- Lifting propeller for an 8-inch drone, turning anticlockwise seen from above. Diameter 203 mm, pitch about 4.5 inches.
- Duty: 27 N of static thrust at 15,500 rpm, with 0.42 N m from the motor.
- Datum: the motor's seat, a flat 14 mm face with 24 radial grooves 0.4 mm deep, which drives the hub.
- A 5 mm shaft rises 18 mm from the seat, threaded M5 from 6.5 mm up. A lock nut 7.1 mm high with an 11.8 mm flange clamps the hub with 2 kN.
- The next rotor's axis is 212 mm away, with a propeller of the same size.
- Grass, grit and frequent strikes; it is a spare part that users change themselves.
- 4,000 a year.

A cheap spare with twisted blades calls for injection moulding. PA6-GF30 is stiff enough to hold the pitch and tough in a strike.

Three blades share the thrust. Each is about 21 mm wide, seen from above, at a third to two fifths of the radius, narrows to the tip, and twists from 27 degrees at the root to 10. At 72 mm radius the angle is 14 degrees: 2π x 72 x tan 14° = 113 mm of pitch, or 4.4 inches. The edges are 0.6 mm thick so that the melt fills them.

A blade weighs about 2.9 g with its centre near 47 mm, so it pulls with 0.0029 x 0.047 x 1,623² = 360 N. On some 20 mm² at the root that is 18 MPa. Thrust bending comes on top, so the root is 2.6 mm thick measured upright, or some 2.3 mm square to the blade, and needs a spin test. In a sharp corner at the hub the pull and the strikes could start a crack, so each blade runs into the hub with a 1 mm radius above and below, which tapers off round the blade's edges. Where the blade's top nears the hub's upper edge, a full radius would stand above the hub, so it is cut off level 0.2 mm below the hub's top.

The hub is 15 mm across and 8 mm high, which puts the nut fully on the thread. Six blind cores from below even out its walls. The bore is drilled to 5.1 mm. Between the blades the hub's side narrows upward by 0.6 degrees. Under the blades that slope would hold back the lower half of the mould by up to 0.06 mm. So at each blade the side stands about 0.2 mm proud, and from the blade it narrows by 0.6 degrees both downward and upward.

Two of the drone's motors turn clockwise and take the mirror image of this propeller on the same seat and shaft. Without a mark, only the twist would tell the two apart, and a drone with one on the wrong motor can flip over at take-off. So each blade's upper face bears the raised letters "CCW 8 x 4.5", 0.2 mm high; the same on all three keeps the balance.

CAD program (FreeCAD, mm):

```python
"""Propeller CCW."""

import math
import FreeCAD as App
import Part
from FreeCAD import Vector

DRAFT = 0.6
PROP_D, BLADES, HUB_D, HUB_H, HUB_BORE, HUB_EDGE = 203, 3, 15, 8, 5.1, 0.4
HUB_CORES, HUB_CORE_D, HUB_CORE_R, HUB_CORE_H = 6, 2.2, 5, 6
CAMBER = 0.035
BLADE_LAND = 0.6  # edges thick enough for the melt to fill
BLADE = [(4.5, 4, -4.2, 4.2, 27, 2.6), (10, 5.4, -6.3, 4.5, 25, 2.6), (17, 7, -8.7, 4.8, 23, 2.4), (25, 8.9, -10.4, 5.2, 21, 2.2), (33, 10.2, -11, 5.6, 19, 2.1),
         (42, 10.7, -10.8, 5.9, 17.5, 1.9), (52, 10.5, -9.8, 6.2, 16, 1.8), (62, 10, -8.1, 6.3, 15, 1.6), (72, 9.2, -6.4, 6.3, 14, 1.5), (82, 7.8, -5.1, 6.3, 12.5, 1.3),
         (90, 5.9, -4.2, 6.2, 11.5, 1.2), (96, 3.9, -3.6, 6.1, 11, 1.1), (PROP_D / 2, 1.6, -2.8, 6, 10, 1)]
ROOT_D, ROOT_FROM = 15.4, 4  # the hub's side where a blade leaves it, and the root's inner end within the hub
# Across the blade from trailing to leading edge: y, the blade's underside and top at the hub, reach of the eased corner (twice its radius)
ROOT = [(-5.7, 1.8, 2, 0.3), (-4.2, 1.9, 3, 2), (-2.2, 2.7, 4.65, 2), (0, 3.55, 6.05, 2), (2.2, 4.45, 7, 2), (4.2, 5.6, 7.3, 2), (5.3, 6.45, 6.65, 0.3)]
MARK_W, MARK_H = 0.5, 0.2  # the letters' strokes
LETTER_C = [(0, 2, 2, 2), (0, 2, 0, -2), (0, -2, 2, -2)]
# "CCW 8 x 4.5": each letter's start along the blade, and its strokes from x, y to x, y
MARK = [(26, LETTER_C), (29.4, LETTER_C), (32.8, [(0, 2, 1, -2), (1, -2, 2, 2), (2, 2, 3, -2), (3, -2, 4, 2)]),
        (40, [(0, 2, 2, 2), (0, 0, 2, 0), (0, -2, 2, -2), (0, 2, 0, -2), (2, 2, 2, -2)]), (45, [(0, -2, 2, 0), (0, 0, 2, -2)]),
        (50, [(0, 2, 0, 0), (0, 0, 2, 0), (2, 2, 2, -2)]), (53.4, [(0, -2, 0, -2)]),
        (54.8, [(0, 2, 2, 2), (0, 2, 0, 0), (0, 0, 2, 0), (2, 0, 2, -2), (0, -2, 2, -2)])]
UP = Vector(0, 0, 1)


def rounded(corners):
    """A closed wire of (point, radius) corners."""
    bends = []
    for i, (point, radius) in enumerate(corners):
        if not radius:
            bends.append((point, None, point))
            continue
        back = (corners[i - 1][0] - point).normalize()
        on = (corners[(i + 1) % len(corners)][0] - point).normalize()
        half = back.getAngle(on) / 2
        reach = radius / math.tan(half)
        middle = point + (back + on).normalize() * (radius / math.sin(half) - radius)
        bends.append((point + back * reach, middle, point + on * reach))
    edges = []
    for (start, middle, end), following in zip(bends, bends[1:] + bends[:1]):
        if middle is not None:
            edges.append(Part.Arc(start, middle, end).toShape())
        edges.append(Part.LineSegment(end, following[0]).toShape())
    return Part.Wire(edges)


def blade_line(row, hand, at):
    """The point of a blade's mean line at that fraction of the chord from the leading edge."""
    r, lead, trail, height, angle, _ = row
    y = lead + (trail - lead) * at
    return Vector(r, hand * y, height + y * math.tan(math.radians(angle)) + 4 * CAMBER * (lead - trail) * at * (1 - at))


def spline(points, stations):
    curve = Part.BSplineCurve()
    curve.interpolate(Points=points, Parameters=stations)
    return curve.toShape()


def blade_section(row, hand):
    """A cambered section, thickest at a third of the chord, with a land at each edge."""
    stations = [0.0, 0.04, 0.12, 0.25, 0.42, 0.6, 0.8, 1.0]
    half = [BLADE_LAND / 2 + (row[5] - BLADE_LAND) / 2 * 2.6 * math.sqrt(s) * (1 - s) for s in stations]
    upper, lower = ([blade_line(row, hand, s) + Vector(0, 0, way * h) for s, h in zip(stations, half)] for way in (1, -1))
    return Part.Wire([spline(upper, stations), Part.LineSegment(upper[-1], lower[-1]).toShape(),
                      spline(lower, stations), Part.LineSegment(lower[0], upper[0]).toShape()])


def blade(hand):
    return Part.makeLoft([blade_section(row, hand) for row in BLADE], True, False, False, 8)


def root_section(row, hand):
    """The hub's side and the blade's root in an upright plane along the blade. The side is widest at the blade, so both mould halves let go."""
    y, under, over, reach = row
    side = lambda away: math.sqrt((ROOT_D / 2 - away * math.tan(math.radians(DRAFT))) ** 2 - y ** 2)
    top, foot, tip = HUB_H + 1, side(0), side(0) + reach
    corners = [(ROOT_FROM, 0, 0), (side(under), 0, 0), (foot, under - 0.15 * reach, reach / 2), (tip, under + 0.2 * reach, 0),
               (tip, over - 0.2 * reach, 0), (foot, over + 0.15 * reach, reach / 2), (side(top - over), top, 0), (ROOT_FROM, top, 0)]
    return rounded([(Vector(x, hand * y, z), radius) for x, z, radius in corners])


def root(hand):
    """The eased corner between a blade and the hub, cut off level just below the hub's top."""
    body = Part.makeLoft([root_section(row, hand) for row in ROOT], True, True)
    above = Part.makeBox(20, 20, 5, Vector(0, -10, HUB_H - HUB_EDGE / 2))
    return body.cut(above).removeSplitter()


def letter(start, strokes, raised):
    """A letter's upright prism, cut to a raised copy of the blade so that it follows the twist."""
    bars = []
    for x, y, u, v in strokes:
        length = math.hypot(u - x, v - y) + MARK_W
        bar = Part.makeBox(length, MARK_W, 2 * HUB_H, Vector(-length / 2, -MARK_W / 2, 0))
        bar = bar.rotated(Vector(0, 0, 0), UP, math.degrees(math.atan2(v - y, u - x)))
        bars.append(bar.translated(Vector(start + (x + u) / 2, (y + v) / 2, 0)))
    body = bars[0]
    if len(bars) > 1:
        body = body.multiFuse(bars[1:]).removeSplitter()
    return body.common(raised)


def marked_blade(hand):
    """A blade with its eased root and its letters."""
    plain = blade(hand)
    raised = plain.translated(Vector(0, 0, MARK_H))
    body = plain.fuse(root(hand))
    return body.multiFuse([letter(start, strokes, raised) for start, strokes in MARK]).removeSplitter()


def hub():
    top = HUB_D - 2 * HUB_H * math.tan(math.radians(DRAFT))
    side = Part.makeCone(HUB_D / 2, top / 2, HUB_H - HUB_EDGE)
    edge = Part.makeCone(top / 2, top / 2 - HUB_EDGE, HUB_EDGE, Vector(0, 0, HUB_H - HUB_EDGE))
    return side.fuse(edge)


hand = 1  # -1 builds the clockwise mirror image, for which MARK must be changed to read "CW 8 x 4.5"
whole_blade = marked_blade(hand)

prop = hub().multiFuse([whole_blade.rotated(Vector(0, 0, 0), UP, i * 360 / BLADES) for i in range(BLADES)]).removeSplitter()

holes = [Part.makeCylinder(HUB_BORE / 2, HUB_H + 2, Vector(0, 0, -1))]
for i in range(HUB_CORES):
    angle = math.radians(30 + i * 360 / HUB_CORES)
    holes.append(Part.makeCone(HUB_CORE_D / 2, HUB_CORE_D / 2 - 0.1, HUB_CORE_H,
                               Vector(HUB_CORE_R * math.cos(angle), HUB_CORE_R * math.sin(angle), 0)))

result = prop.cut(holes).removeSplitter()
Part.show(result)
```
